Beside the battery pocket, an emergency stop button stands on the carrier's tail plate. It needs a cover in front, so that a shifting load can't strike it, while a hand still reaches it from behind and above.

Datum: the button's axis at the plate's top; y runs rearward. The button's head is 40 mm across and ends 61 mm up, on a 50 mm base. Two steel brackets, 24 mm wide, stand 57 mm to each side. Their front faces rise rearward at 40°, their rear faces fall at 50°, and both meet at y = −46, 87 mm up. Each has M5 threads at y = −130 and y = +10. The deck ends at y = −149, 5 mm up.

Room: 108 mm toward the middle, 88 mm outward. Rain must run off. Hands lean on it. 600 a year.

The cover is one sheet of 1.9 mm 5052, laser cut and bent three times: a front slope, a back at right angles to it, and two side walls. The brackets carry a leaning hand, so the sheet can stay thin.

Its crest is 88 mm above the plate, 27 mm over the button's head, so a load that slides back meets the slope first.

The back has a notch 76 mm wide, which leaves 18 mm on each side of the head for fingers to twist it free. The notch is open at the bottom, so the cover lifts off without touching the button.

At 173 mm the width clears both neighbours. The walls stop 1.5 mm above the plate, and water runs out underneath. Four 6.5 mm holes for M5 screws take up the scatter of the welded brackets. The edges are tumbled, and the cover is powder coated.

The part in CadQuery (millimetres):

```python
"""Tail cover: a slope, a back and two side walls. It is drawn with its slope level: y runs up the slope, z out of it.
On the carrier it is tilted by 40 degrees about x, round an origin 121 in front of the button's axis and 3.9 above the plate."""

import math
import cadquery as cq


def sin(degrees):
    return math.sin(math.radians(degrees))


def cos(degrees):
    return math.cos(math.radians(degrees))


THIN = 1.9
BEND_R = 2
LOOSE = {5: 6.5, 6: 7.5}  # where a folded or welded piece meets the welded frame
SIDES = (1, -1)
FRAME_Z = 305
TAIL_GAP = 2  # water runs off under the deck's rear edge
TAIL_Z = FRAME_Z - TAIL_GAP
RAKE = 40
POCKET_Z = FRAME_Z + THIN
COVER_W = 173
COVER_N = 17.5
COVER_FROM = -19
COVER_TO = 113
COVER_SKIRT_Z = TAIL_Z + 1.5
COVER_SCREW_X, COVER_SCREW_U = 57, 1
COVER_SCREW_N = -72
STOP_NOTCH_W = 76
STOP_NOTCH_N = -4
STOP_NOTCH_R = 12


def n_at(z, u):
    return (z - POCKET_Z - u * sin(RAKE)) / cos(RAKE)


flat, bend = COVER_W / 2 - BEND_R - THIN, BEND_R + THIN
wall_from, wall_to = COVER_FROM + 7, COVER_TO - bend
foot = n_at(COVER_SKIRT_Z, wall_to)
back_foot = n_at(COVER_SKIRT_Z + 1, COVER_TO)

slope_and_back = (
    cq.Workplane("YZ")
    .moveTo(COVER_TO, back_foot)
    .lineTo(COVER_TO, COVER_N - bend)
    .tangentArcPoint((-bend, bend))
    .lineTo(COVER_FROM, COVER_N)
    .lineTo(COVER_FROM, COVER_N - THIN)
    .lineTo(wall_to, COVER_N - THIN)
    .tangentArcPoint((BEND_R, -BEND_R))
    .lineTo(COVER_TO - THIN, back_foot)
    .close()
    .extrude(flat, both=True)
)

walls = (
    cq.Workplane("XZ", origin=(0, wall_to, 0))
    .moveTo(COVER_W / 2, foot)
    .lineTo(COVER_W / 2, COVER_N - bend)
    .tangentArcPoint((-bend, bend))
    .lineTo(-flat, COVER_N)
    .tangentArcPoint((-bend, -bend))
    .lineTo(-COVER_W / 2, foot)
    .lineTo(-COVER_W / 2 + THIN, foot)
    .lineTo(-COVER_W / 2 + THIN, COVER_N - bend)
    .tangentArcPoint((BEND_R, BEND_R))
    .lineTo(flat, COVER_N - THIN)
    .tangentArcPoint((BEND_R, -BEND_R))
    .lineTo(COVER_W / 2 - THIN, foot)
    .close()
    .extrude(wall_to - wall_from)
)

below_skirt = (
    cq.Workplane("YZ")
    .polyline([
        (wall_from, n_at(COVER_SKIRT_Z, wall_from)),
        (wall_to - 4, n_at(COVER_SKIRT_Z, wall_to - 4)),
        (wall_to, n_at(COVER_SKIRT_Z, wall_to - 4)),
        (wall_to, foot),
        (wall_from, foot),
    ])
    .close()
    .extrude(COVER_W, both=True)
)

slope_holes = (
    cq.Workplane("XY", origin=(0, 0, COVER_N))
    .pushPoints([(s * COVER_SCREW_X, COVER_SCREW_U) for s in SIDES])
    .circle(LOOSE[5] / 2)
    .extrude(-THIN)
)
back_holes = (
    cq.Workplane("XZ", origin=(0, COVER_TO, 0))
    .pushPoints([(s * COVER_SCREW_X, COVER_SCREW_N) for s in SIDES])
    .circle(LOOSE[5] / 2)
    .extrude(THIN)
)

# open to the foot, so that the cover lifts off round its stop button
stop_notch = (
    cq.Workplane("XZ", origin=(0, COVER_TO, 0))
    .center(0, STOP_NOTCH_N - COVER_W / 2)
    .rect(STOP_NOTCH_W, COVER_W)
    .extrude(THIN)
    .edges("|Y")
    .fillet(STOP_NOTCH_R)
)

result = (
    slope_and_back
    .union(walls)
    .cut(below_skirt)
    .cut(slope_holes)
    .cut(back_holes)
    .cut(stop_notch)
)
```
